A small motor slides into the open neck of a gear housing, and this piece keeps it there. It must go on and come off by hand. Distances run back from the front face of the housing's two hooks.

- Hooks: one on each flat of the neck, flats 17.4 mm apart. The neck ends at 6.3. Each is 5 mm wide and 2.5 long, with a lip 1.6 above the flat.
- Motor: 15 mm over its flats, rear face at 20.5, its edge rounded to 1.5, with a boss 10 across and 2 high in the middle.
- Two solder lugs stand on one flat at 17.8, with 9.6 mm between them.
- The motor weighs 17 g. Hold it with about 10 N, so that a knock of 50 g does not unseat it.
- 80,000 a year, indoors.

A knock of 50 g on 17 g is 8 N, so a steady 10 N is enough, and an elastic loop gives it without screws. I mould it in TPU of 95 Shore A, 1.4 thick, which slips under the 1.6 lips.

It is a U. Two legs run along the flats and end in loops, and an oval pad crosses the motor's rear with a 10.2 hole for the boss. Each loop is 12 wide with a 6.4 wide window for the hook, and its 3 mm end bar bears on the hook's front. Behind the loops the legs narrow to about 9.2, to pass between the solder lugs.

The force comes from making it 1.4 mm too short, half at the hooks and half at the pad. The 10 N is an estimate, to be tested. The soft loops strip off the mould's window pads, so no slides are needed.

The part in CadQuery (millimetres):

```python
"""Motor strap. Two loops hook on the neck, and a pad bears on the motor's cap.
X runs forward along the motor's axis, with the hooks' front face at x = -30; Z is square to the flats."""

from math import radians, sqrt, tan
import cadquery as cq

DRAFT, PIN_DRAFT = 1, 0.6  # degrees, on moulded walls and on core pins and ribs
PLAY = 0.2  # clearance fits in mouldings
TAB_R = 1.5
CASE_T = 18.8
CASE_END_X = -25.5
NECK_END_X = -36.3
NECK_T = 17.4
HOOK_X = -30
MOTOR_AF = 15
CAN_L = 20
CAP_L = 5
CAP_EDGE = 1.5
REAR_BOSS_D = 10
MOTOR_L = CAN_L + CAP_L
STRAP_T, STRAP_W, STRAP_LOOP_W, STRAP_PAD_W = 1.4, 9, 12, 14.5
STRAP_BAR, STRAP_LOOP_X, STRAP_WINDOW = 3, -40.5, (5.3, 6.4)
STRAP_MARK_X, STRAP_MARK_D, STRAP_MARK_DEPTH = -42.5, 4.5, 0.1
STRAP_PAD_H, STRAP_TAPER = 11.6, 0.2
STRAP_STRETCH = 1.4  # it is this much too short, half at the hooks and half at the pad, and so presses the motor into its seat with about 10 N
STRAP_END_X = HOOK_X + STRAP_BAR - STRAP_STRETCH / 2
STRAP_REAR_X = CASE_END_X - MOTOR_L + STRAP_STRETCH / 2


def lean(height, angle=DRAFT):
    """How far a drafted wall moves over this height."""
    return height * tan(radians(angle))


def strap_section(offset, ahead=0):
    """All that lies within the strap's inner face moved out by offset, seen along Y."""
    rear = STRAP_REAR_X - offset
    reach = STRAP_END_X + ahead
    corner_r = CAP_EDGE + offset
    return (
        cq.Workplane("XZ")
        .moveTo(reach, 0)
        .lineTo(reach, NECK_T / 2 + lean(reach - NECK_END_X, PIN_DRAFT) + offset)
        .lineTo(NECK_END_X, NECK_T / 2 + offset)
        .lineTo(rear + corner_r, MOTOR_AF / 2 + offset)
        .threePointArc(
            (rear + corner_r * (1 - sqrt(0.5)), MOTOR_AF / 2 - CAP_EDGE + corner_r * sqrt(0.5)),
            (rear, MOTOR_AF / 2 - CAP_EDGE),
        )
        .lineTo(rear, 0)
        .mirrorX()
    )


marks = (
    cq.Workplane("XY")
    .center(STRAP_MARK_X, 0)
    .circle(STRAP_MARK_D / 2)
    .extrude(CASE_T, both=True)
    .cut(strap_section(STRAP_T - STRAP_MARK_DEPTH).extrude(STRAP_PAD_W, both=True))
)

edge = [
    (STRAP_END_X, STRAP_LOOP_W / 2),
    (STRAP_LOOP_X, STRAP_LOOP_W / 2 - STRAP_TAPER),
    (STRAP_LOOP_X - STRAP_T, STRAP_W / 2 + STRAP_TAPER),
    (STRAP_REAR_X - 2 * STRAP_T, STRAP_W / 2),
]
plan = (
    cq.Sketch()
    .polygon([*edge, *((x, -y) for x, y in reversed(edge)), edge[0]])
    .vertices(">X")
    .fillet(TAB_R)
    .reset()
    .push([(STRAP_END_X - STRAP_BAR - STRAP_WINDOW[0] / 2, 0)])
    .rect(*STRAP_WINDOW, mode="s")
    .reset()
)

pad_plane = cq.Workplane("YZ", origin=(STRAP_REAR_X, 0, 0))
pad = pad_plane.ellipse(STRAP_PAD_W / 2, STRAP_PAD_H / 2).extrude(-STRAP_T)
boss_hole = (
    cq.Workplane("YZ", origin=(STRAP_REAR_X, 0, 0))
    .circle((REAR_BOSS_D + PLAY) / 2)
    .extrude(2 * STRAP_T, both=True)
)

strap = (
    strap_section(STRAP_T)
    .extrude(STRAP_PAD_W, both=True)
    .cut(strap_section(0, STRAP_T).extrude(STRAP_PAD_W, both=True))
    .intersect(cq.Workplane("XY").placeSketch(plan).extrude(CASE_T, both=True))
    .union(pad)
    .cut(boss_hole)
    .cut(marks)
)

result = strap
```
